A scrubber's brush roller is driven at one end; at the other it turns on a fixed 12 mm stub. This part sits in the roller's open end and carries the bearing.

From the roller's end face, inward: the core is a plain tube of 36 mm bore. The bearing is a sealed 6901 (12 × 24 × 6 mm), and its outer side must lie 3 mm inside the end face. A lip seal, 15 × 21 × 3 mm, belongs outside the bearing, toward the dirt; its lip runs on a sleeve, 15 mm across, that sits on the stub. Beyond the end face 4 mm are free.

The load is about 45 N at 1,000 rpm, in water, detergent and grit. When a cleaner changes the roller, the part has to slide out of the worn one and into the new one by hand. There are two rollers in each machine, so 4,000 a year.

With 45 N to carry, strength decides nothing; water and the sliding fit do. Acetal takes up little water, so it keeps its size, and it slides easily in a plastic or metal core. It turns well from bar, with no mould to pay for.

The body is 35.9 mm across, 0.1 mm under the core's bore: loose enough for a hand, close enough to run true. It reaches 18 mm into the roller, which keeps it from tipping. A flange, 42 mm across and 2 mm thick, stops on the roller's end face and sets the depth.

The bearing goes in from the inner end, into a 23.96 mm seat that grips it lightly, up to a shoulder 3 mm inside the end face. Outside that shoulder the bore narrows to 21 mm and holds the lip seal, so grit meets the seal first. Chamfers at the inner end guide both the bearing and the plug.

The part in build123d (millimetres):

```python
"""Idler plug. Z points into the roller, whose end face lies at z = 11."""

import math
from build123d import *

def outline(corners, grow=0):
    """A face from corners (u, v) or (u, v, radius); grow moves every side outward."""
    points = [Vector(c[0], c[1]) for c in corners]
    way = math.copysign(1, sum(p.cross(q).Z for p, q in zip(points, points[1:] + points[:1])))
    runs = []
    for k, corner in enumerate(corners):
        a, b = (points[k] - points[k - 1]).normalized(), (points[(k + 1) % len(points)] - points[k]).normalized()
        p = points[k] + Vector(a.Y + b.Y, -a.X - b.X) * (way * grow / (1 + a.dot(b)))
        if len(corner) < 3 or not corner[2]:
            runs.append([p])
            continue
        r, half = max(corner[2] + grow * way * math.copysign(1, a.cross(b).Z), 0.4), math.acos(a.dot(b)) / 2
        runs.append([p - a * r * math.tan(half), p + (b - a).normalized() * r * (1 / math.cos(half) - 1), p + b * r * math.tan(half)])
    edges = []
    for run, after in zip(runs, runs[1:] + runs[:1]):
        if len(run) == 3:
            edges.append(Edge.make_three_point_arc(*run))
        if (after[0] - run[-1]).length > 1e-6:
            edges.append(Edge.make_line(run[-1], after[0]))
    face = Face(Wire(edges))
    return face if face.normal_at().Z > 0 else -face


def spun(profile):
    """Turns the profile (radius, z) about Z in the part in hand."""
    revolve(Plane.XZ * outline(profile), Axis.Z)


IDLER_PLUG = [(10.5, 9), (21, 9), (21, 11), (17.95, 11), (17.95, 27.5), (16.5, 29), (12.5, 29), (11.98, 28.5), (11.98, 14), (10.5, 14)]
profile = IDLER_PLUG

with BuildPart() as piece:
    spun(profile)

result = piece.part
```
